A cryocooler's displacer is a phenolic laminate tube that holds a regenerator and strokes 25 mm at 72 cycles a minute; this part closes its cold end, so that gas leaves only through twelve 5 mm radial holes centred 41 mm in from the tube's end face. From that face the 70 mm bore runs 45 mm inwards to the regenerator's screen, the tube is 85.8 mm outside, two opposite 5.1 mm pin holes pass through its wall 15 mm from the face, and the cylinder's end wall comes as near as 5 mm, of which 1 mm must stay free; dead volume must be small beside the 149 cm³ swept. Flow loss of 0.36 bar can push on it with 0.036 MPa × 5,782 mm² = 208 N, in dry helium from 40 °C down to −243 °C, and the yearly need is 400.

Dead volume decides the shape. A thin lid alone would leave 37 mm of empty 70 mm bore behind it, or 142 cm³, nearly as much as the displacer sweeps. The plug is therefore solid. It stops 1.5 mm short of the radial holes, which leaves an 8 mm space in front of the screen for the gas to turn outwards.

It is turned from phenolic laminate like the tube, out of plate with its layers square to the axis, so both diameters shrink alike on cooling. Across its layers laminate shrinks by about 0.7%, along them by 0.25%, so over its 37 mm the plug shortens by some 0.17 mm more than the tube. That strains the epoxy lengthwise and may crack it, which is why there are pins too. They hold the plug but do not seal it: a crack right through would let gas out round the lid or the pins. So a first tube with its plug glued in must be cooled in liquid nitrogen, warmed, and tested for leaks there at 0.36 bar with the twelve holes stopped. The 69.92 mm body leaves 0.04 mm a side for cryogenic epoxy. A lid of 85.8 × 4 mm seats on the tube's end, continues its outside diameter and keeps the 1 mm running gap.

Two opposite radial holes of 5.1 mm, 15 mm from the lid's seat, take 5 mm steel pins. If the epoxy lets go, each pin carries 104 N, or 104 / 19.6 = 5 MPa in shear.

The model, in OpenSCAD:

```openscad
// Cold plug.

$fn = 96;

CAP_Z = 367;
SPIGOT_Z = 145;
SPIGOT_PLAY = 0.08;
THROW = 12.5;
END_GAP = 1;
DOWEL_D = 5;
DOWEL_L = 16;
NOSE_D = 85.8;
PLUG_D = 70;
LID_T = 4;
WARM_LID_T = 12;
RING_BORE = 84;
SEAL_W = 5;
DISPLACER_Z = SPIGOT_Z + END_GAP + THROW + WARM_LID_T + SEAL_W;
DISPLACER_L = CAP_Z - END_GAP - THROW - LID_T - DISPLACER_Z;
WARM_CAP_L = 16;
SCREEN_T = 1.5;
PACK_L = 110;
LEDGE = WARM_CAP_L + 2 * SCREEN_T + PACK_L;
PLUG_L = DISPLACER_L - LEDGE - 8;
COLD_PIN_Z = DISPLACER_L - 15;
DOWEL_R = RING_BORE / 2 - 0.5 - DOWEL_L;
GLUED_HOLE = DOWEL_D + 0.1;
CHAMFER = 1;

// A blind hole down from z = 0, with the drill's point.
module drilled(d, depth, point = 140) {
    rotate_extrude()
        polygon([
            [0, -depth - d / 2 / tan(point / 2)],
            [d / 2, -depth],
            [d / 2, 0],
            [0, 0]
        ]);
}

// Two radial pins face each other; DOWEL_R is at a pin's inner end.
module dowel_holes(z) {
    for (a = [90, -90])
        translate([0, 0, z])
            rotate([a, 0, 0])
                translate([0, 0, DOWEL_R + 20])
                    drilled(GLUED_HOLE, 21);
}

module plug_body() {
    plug_r = (PLUG_D - SPIGOT_PLAY) / 2;
    nose_r = NOSE_D / 2;

    rotate_extrude()
        polygon([
            [0, -PLUG_L],
            [plug_r - CHAMFER, -PLUG_L],
            [plug_r, -PLUG_L + CHAMFER],
            [plug_r, 0],
            [nose_r, 0],
            [nose_r, LID_T - CHAMFER],
            [nose_r - CHAMFER, LID_T],
            [0, LID_T]
        ]);
}

difference() {
    plug_body();
    dowel_holes(COLD_PIN_Z - DISPLACER_L);
}
```
